- Body of a hand pipette: lies in the palm, hangs on the forefinger. 100,000 a year; no collapsing cores.
- Datum: piston axis Z from the lower end, X toward the finger, Y toward the reading. Palm section within 36 x 28 mm.
- Lower section: M17 x 1, Z 8 to 16. Its seal spring, 13 mm across, pushes up on Z 26.5; the 9.24 mm piston passes inside the spring.
- Counter, fitted whole: Z 28.4 to 61.6 (26.4 to 63.6 at X -9.8), 16.9 mm wide (17.2 at the back), X -13.3 to 10.1.
- Metering nut: 15 mm across, stops flat at Z 87, drops 17 mm. Slot 2.5 mm wide takes 0.15 N m. Its 8 mm neck passes upward.
- Spring, 16 mm across, stands on Z 89.
- Calibration nut: M18 x 1, Z 104.5 to 112.5; 15.5 x 1.5 O-ring on a 15.7 mm root at Z 114.3 brakes it.
- Pane 24.4 x 5.8 mm, centred at Z 43.25.
- Hook insert 18.4 x 10.9 mm, 1.8 mm thick, centred at X 20.75, snaps in from above; its clip catches at Z 117.6.
- Back cover joins at X -10, up to Z 100.5.
- Ejector spring stands on Z 90.9 at X -13.2; the ejector's pusher stops from below at Z 87.4.
- Thumb force 40 N; ethanol wipes.

The counter can't enter through a 17 mm thread, so the body is a trough open at the back, injection moulded in ABS. One slide forms the inside, and unscrewing cores form the two threads.

Two cross walls, 1.8 mm thick at the front and 1.3 mm at the back, hold the counter with 0.25 mm of play at its front and 0.64 mm at the back of its end plates. The ceiling at Z 87 has no draft where the nut lands, because that face sets the dose; the trough's sides and cross walls have 0.6°. A 2.3 mm rib enters the nut's slot. It takes 150 / 6.45 = 23 N, about 18 MPa at its root.

Above the upper thread a plain bore, 18.15 mm at its foot, squeezes the O-ring by 16 %. A ledge reaches back to X -15.3 under the ejector spring.

The finger hook belongs to the same moulding and is cored from above, which leaves side walls of about 2.6 mm. Beside the pane the walls are 3.4 mm. The front wall is about 4 mm round the lower thread and the 16 mm spring, and where the hook's sides join the body the plastic is about 5.3 mm thick. Sink has to be watched at all of these, most of all at the hook.

The part in FreeCAD (millimetres):

```python
"""Handle."""

import FreeCAD as App
import Part
from FreeCAD import Vector
import math

DRAFT = 0.6
LEAN = math.tan(math.radians(DRAFT))
PLAY = 0.2
FRONT_R, HALF, FACET = 12.5, 12, 3.5
SEAM_X = -10
SEAM_HALF = 10
SIDE_SLOPE = (HALF - SEAM_HALF) / (-SEAM_X - FACET)
TOP_Z = 119.5
TOP_ANGLE = 9
WALL = 1.6
GROOVE_W = 1.5
GROOVE_DEEP = 2.2
MOUTH_H = 8
CONE_THREAD_D = 17
CAL_THREAD_D = 18
BAY_Z, BAY_R, BAY_HALF, SHELF_T, SHELF_SLOT = 17, 10.2, 8.55, 1.8, 9.7
STOP_Z, STOP_T, TOP_BORE, CAL_THREAD_Z = 87, 2, 16.7, 102.5
BRAKE_Z, BRAKE_BORE, BRAKE_LEAD = 110.5, 18.15, 1.2  # plain bore over the top thread
BULGE_R = 10.6  # wall round the top thread
WELL_D, WELL_Z = 19, 118.5  # room for the cap at the second stop
GUIDE_W, GUIDE_X = 2.3, 5.4
LEDGE_Z, LEDGE_T, LEDGE_W, LEDGE_X = 87.4, 3.5, 4.6, -15.3
HOOK = [(7, 106.5, 7, 121.8, 8.2), (10.5, 110, 10.5, 121.8, 8.2), (14, 113.1, 14, 122, 8.2), (17.5, 115.2, 18.2, 122.1, 8.1),
        (21.5, 116, 22.8, 121.6, 8), (26, 114.9, 28.4, 119.2, 7.7), (29.5, 112.4, 32.4, 114.8, 7.2),
        (31.2, 109.7, 34, 110.8, 6.3), (31.8, 108, 34.2, 108.6, 5), (32.1, 107.2, 34, 107.6, 3)]
HOOK_EDGE, HOOK_CROWN = 1.2, 1.5
EYELET_D, EYELET_X = 2.4, 21.3
BOSS_D = 6
BOSS_Z = 119.3
LAND_X = 21.6
LAND_Z = 117.8
CLIP_ROOM = 1.8
SEAT_RIB_PITCH = 13
POCKET_X, POCKET_L, POCKET_W, POCKET_R = 20.75, 18.5, 11, 4.5
POCKET_FLOOR = [(10.5, 114), (21.5, 118), (31, 114)]
INSERT_TOP, INSERT_T = [(10.5, 121.8), (19.5, 122.9), (31, 118)], 1.8
INSERT_UNDER = [(x, z - INSERT_T) for x, z in INSERT_TOP]
WINDOW_Z, WINDOW_L, WINDOW_W, BEVEL_W, BEVEL_END, BEVEL_DEEP = 43.25, 22.5, 6, 1.6, 1, 1
PANE_T = 1.2
LEG_W = 3.2
LEG_T = 1
BARB_H = 0.6
PANE_L = WINDOW_L + 2 * LEG_T
RING_Z = 30.9
RING_PITCH = 6
RING_GAP = 0.1
BLOCK_T = 2
THRUST_H = 0.4
STAR_W = 3.8
STAR_STEP = 0.9
RING_H = RING_PITCH - RING_GAP
UNITS_Z = RING_Z + 3 * RING_PITCH
COUNTER_Z, COUNTER_TOP = RING_Z - RING_GAP - THRUST_H, UNITS_Z + RING_H + STAR_STEP + STAR_W + RING_GAP
SHELF_ZS = (COUNTER_Z - BLOCK_T - PLAY / 2 - SHELF_T, COUNTER_TOP + BLOCK_T + PLAY / 2)
CAP_Z = 136
NUT_D = 15
NUT_H = 5
NECK_D = 8
CAL_Z = 104.5
NUT_Z = STOP_Z - NUT_H
RIB_T = 1


def polygon(*points):
    """A closed wire with straight sides."""
    return Part.makePolygon([*points, points[0]])


def arc_wire(start, middle, end, *points):
    """A closed wire: an arc, then straight lines through the points back to its start."""
    arc = Part.Arc(start, middle, end).toShape()
    return Part.Wire([arc] + Part.makePolygon([end, *points, start]).Edges)


def rounded_wire(points, radius, sharp=()):
    """A closed wire with every corner rounded, save the sharp ones."""
    corners = []
    for i, point in enumerate(points):
        if i in sharp:
            corners.append((point, None, point))
            continue
        before = (points[i - 1] - point).normalize()
        after = (points[(i + 1) % len(points)] - point).normalize()
        half_angle = before.getAngle(after) / 2
        setback = radius / math.tan(half_angle)
        inward = (before + after).normalize()
        middle = point + inward * (radius / math.sin(half_angle) - radius)
        corners.append((point + before * setback, middle, point + after * setback))
    edges = []
    for i, (start, middle, end) in enumerate(corners):
        if middle is not None:
            edges.append(Part.Arc(start, middle, end).toShape())
        edges.append(Part.LineSegment(end, corners[(i + 1) % len(corners)][0]).toShape())
    return Part.Wire(edges)


def block(length, width, height, x, y, z):
    """A box centred on x and y that stands on z."""
    return Part.makeBox(length, width, height, Vector(x - length / 2, y - width / 2, z))


def outline(*points):
    """A closed outline in the plane through the axis and the hook."""
    return Part.Face(polygon(*[Vector(x, 0, z) for x, z in points]))


def over_arc(points, top):
    """The side outline between an arc and a height above it."""
    start, middle, end = [Vector(x, 0, z) for x, z in points]
    return Part.Face(arc_wire(start, middle, end, Vector(end.x, 0, top), Vector(start.x, 0, top)))


def full_width(side):
    """A side outline extruded over the whole width of the handle."""
    return side.translated(Vector(0, -HALF, 0)).extrude(Vector(0, 2 * HALF, 0))


def grip_section(z, inset=0.0, back=SEAM_X):
    """Round front, two window facets, sloping sides, flat back."""
    r, half = FRONT_R - inset, HALF - inset
    front_x = math.sqrt(r**2 - half**2)
    slant = math.hypot(1, SIDE_SLOPE)
    facet_x = -FACET + inset * (slant - 1) / SIDE_SLOPE
    back_y = SEAM_HALF + (back - SEAM_X) * SIDE_SLOPE - inset * slant
    return arc_wire(Vector(front_x, -half, z), Vector(r, 0, z), Vector(front_x, half, z),
                    Vector(facet_x, half, z), Vector(back, back_y, z),
                    Vector(back, -back_y, z), Vector(facet_x, -half, z))


def bay_section(z, back=SEAM_X - 1):
    """The trough that holds the mechanism, open toward the back."""
    corner_x = math.sqrt(BAY_R**2 - BAY_HALF**2)
    mouth = BAY_HALF + (corner_x - back) * LEAN
    return arc_wire(Vector(corner_x, -BAY_HALF, z), Vector(BAY_R, 0, z), Vector(corner_x, BAY_HALF, z),
                    Vector(back, mouth, z), Vector(back, -mouth, z))


def hook_section(x0, z0, x1, z1, half):
    across = Vector(x1 - x0, 0, z1 - z0)
    thick, crown = across.Length, half * math.tan(math.radians(HOOK_CROWN))
    across.normalize()
    points = [(0, 0), (crown, -half), (thick - crown, -half), (thick, 0), (thick - crown, half), (crown, half)]
    corners = [Vector(x0, y, z0) + across * u for u, y in points]
    return rounded_wire(corners, min(HOOK_EDGE, thick / 3), sharp=(0, 3))


def pocket_section(z, inset=0.0):
    x, y = POCKET_L / 2 - inset, POCKET_W / 2 - inset
    corners = [Vector(POCKET_X - x, -y, z), Vector(POCKET_X + x, -y, z),
               Vector(POCKET_X + x, y, z), Vector(POCKET_X - x, y, z)]
    return rounded_wire(corners, POCKET_R - inset)


def ledge_section(x, inset=0.0):
    y, low, high = LEDGE_W / 2 - inset, LEDGE_Z + inset, LEDGE_Z + LEDGE_T - inset
    return polygon(Vector(x, -y, low), Vector(x, y, low), Vector(x, y, high), Vector(x, -y, high))


def window_section(y, length, width):
    x, low, high = width / 2, WINDOW_Z - length / 2, WINDOW_Z + length / 2
    return polygon(Vector(-x, y, low), Vector(x, y, low), Vector(x, y, high), Vector(-x, y, high))


def shelf_side(z, thick):
    """A cross wall from the side, thinning toward the back."""
    thin = (FRONT_R - SEAM_X) * LEAN
    return outline((FRONT_R, z), (FRONT_R, z + thick), (SEAM_X, z + thick - thin), (SEAM_X, z + thin))


def make_bay():
    """The room inside the handle, less its two cross walls and the nut's guide rib."""
    bay = Part.Face(bay_section(BAY_Z - 1)).extrude(Vector(0, 0, STOP_Z - BAY_Z + 2))
    # The ceiling is the upper metering stop: it has no draft where the nut lands
    land, back = -NUT_D / 2, SEAM_X - 1
    side = outline((FRONT_R, BAY_Z), (FRONT_R, STOP_Z), (land, STOP_Z),
                   (back, STOP_Z + (land - back) * LEAN), (back, BAY_Z - (FRONT_R - back) * LEAN))
    bay = bay.common(full_width(side))
    for z in SHELF_ZS:
        bay = bay.cut(full_width(shelf_side(z, SHELF_T)))
    r, z = SHELF_SLOT / 2, BAY_Z + 1
    slot = arc_wire(Vector(0, -r, z), Vector(r, 0, z), Vector(0, r, z),
                    Vector(back, r - back * LEAN, z), Vector(back, back * LEAN - r, z))
    bay = bay.fuse(Part.Face(slot).extrude(Vector(0, 0, NUT_Z - BAY_Z))).removeSplitter()
    root = GUIDE_W / 2 + (FRONT_R - GUIDE_X) * LEAN
    z = SHELF_ZS[1] + 1
    guide = polygon(Vector(GUIDE_X, GUIDE_W / 2, z), Vector(GUIDE_X, -GUIDE_W / 2, z),
                    Vector(FRONT_R, -root, z), Vector(FRONT_R, root, z))
    return bay.cut(Part.Face(guide).extrude(Vector(0, 0, STOP_Z - SHELF_ZS[1])))


def make_top_bore():
    floor, neck, lead = STOP_Z + STOP_T, NECK_D / 2 + PLAY, WELL_Z - BRAKE_LEAD
    side = outline((0, STOP_Z - 1), (neck, STOP_Z - 1), (neck, floor), (TOP_BORE / 2, floor),
                   (TOP_BORE / 2 + (CAL_THREAD_Z - floor) * LEAN, CAL_THREAD_Z), (CAL_THREAD_D / 2, CAL_THREAD_Z),
                   (CAL_THREAD_D / 2, BRAKE_Z), (BRAKE_BORE / 2, BRAKE_Z), (BRAKE_BORE / 2 + (lead - BRAKE_Z) * LEAN, lead),
                   (WELL_D / 2, WELL_Z), (WELL_D / 2, CAP_Z), (0, CAP_Z))
    return side.revolve(Vector(0, 0, 0), Vector(0, 0, 1), 360)


def make_pocket():
    """The room under the hook insert, less two ribs that seat it and a boss with the slot for its clip."""
    low = POCKET_FLOOR[0][1] - 1
    pocket = Part.makeLoft([pocket_section(low), pocket_section(CAP_Z, (low - CAP_Z) * LEAN)], True, True)
    pocket = pocket.common(full_width(over_arc(POCKET_FLOOR, CAP_Z)))
    insert_room = full_width(over_arc(INSERT_UNDER, CAP_Z))
    for x in (POCKET_X - SEAT_RIB_PITCH / 2, POCKET_X + SEAT_RIB_PITCH / 2):
        rib = block(RIB_T, 2 * POCKET_W, CAP_Z - low, x, 0, low)
        pocket = pocket.cut(rib.cut(insert_room))
    pocket = pocket.cut(Part.makeCylinder(BOSS_D / 2, BOSS_Z - low, Vector(EYELET_X, 0, low)))
    clip_room = block(CLIP_ROOM, EYELET_D + PLAY, INSERT_T * 2,
                      LAND_X - CLIP_ROOM / 2, 0, LAND_Z - BARB_H - 2 * PLAY)
    return pocket.fuse(clip_room).removeSplitter()


def make_mouth():
    back = SEAM_X - 1
    mouth = Part.makeLoft([grip_section(0, WALL, back), grip_section(MOUTH_H, WALL + MOUTH_H * LEAN, back)], True, True)
    return mouth.fuse(Part.makeCylinder(CONE_THREAD_D / 2, BAY_Z)).removeSplitter()


handle = Part.Face(grip_section(0)).extrude(Vector(0, 0, CAP_Z))
handle = handle.fuse(Part.makeCylinder(BULGE_R, CAP_Z - STOP_Z, Vector(0, 0, STOP_Z + PLAY)))
hook = Part.makeLoft([hook_section(*row) for row in HOOK], True, False, False, 8)
handle = handle.fuse(hook).removeSplitter()
above = block(120, 120, 60, 0, 0, TOP_Z)
above.rotate(Vector(0, 0, TOP_Z), Vector(0, 1, 0), -TOP_ANGLE)
handle = handle.cut(above)
for room in (make_mouth(), make_bay(), make_top_bore(), make_pocket()):
    handle = handle.cut(room)
# The insert's clip catches in the end of this hole
handle = handle.cut(Part.makeCylinder(EYELET_D / 2, LAND_Z - CAL_Z, Vector(EYELET_X, 0, CAL_Z)))
# Two grooves core out the rear corners
for y in (GROOVE_W / 2 - BAY_HALF, BAY_HALF - GROOVE_W / 2):
    handle = handle.cut(block(2 * GROOVE_DEEP, GROOVE_W, TOP_Z, SEAM_X, y, MOUTH_H + WALL))
# Ledge: the ejector spring stands on it, and the pusher stops under it
ledge = Part.makeLoft([ledge_section(SEAM_X), ledge_section(LEDGE_X, (SEAM_X - LEDGE_X) * LEAN)], True, True)
handle = handle.fuse(ledge).removeSplitter()
# Window: a bevel, the pane's seat, and the opening with a notch for each leg
seat_y = HALF - BEVEL_DEEP
bevel = Part.makeLoft([window_section(seat_y, PANE_L, WINDOW_W),
                       window_section(HALF, PANE_L + 2 * BEVEL_END, WINDOW_W + 2 * BEVEL_W)], True, True)
handle = handle.cut(bevel)
handle = handle.cut(block(WINDOW_W, 2 * PANE_T, PANE_L, 0, seat_y, WINDOW_Z - PANE_L / 2))
handle = handle.cut(block(WINDOW_W, HALF / 2, WINDOW_L, 0, seat_y, WINDOW_Z - WINDOW_L / 2))
handle = handle.cut(block(LEG_W + 2 * PLAY, HALF / 2, PANE_L, 0, seat_y, WINDOW_Z - PANE_L / 2))

result = handle.removeSplitter()
Part.show(result)
```
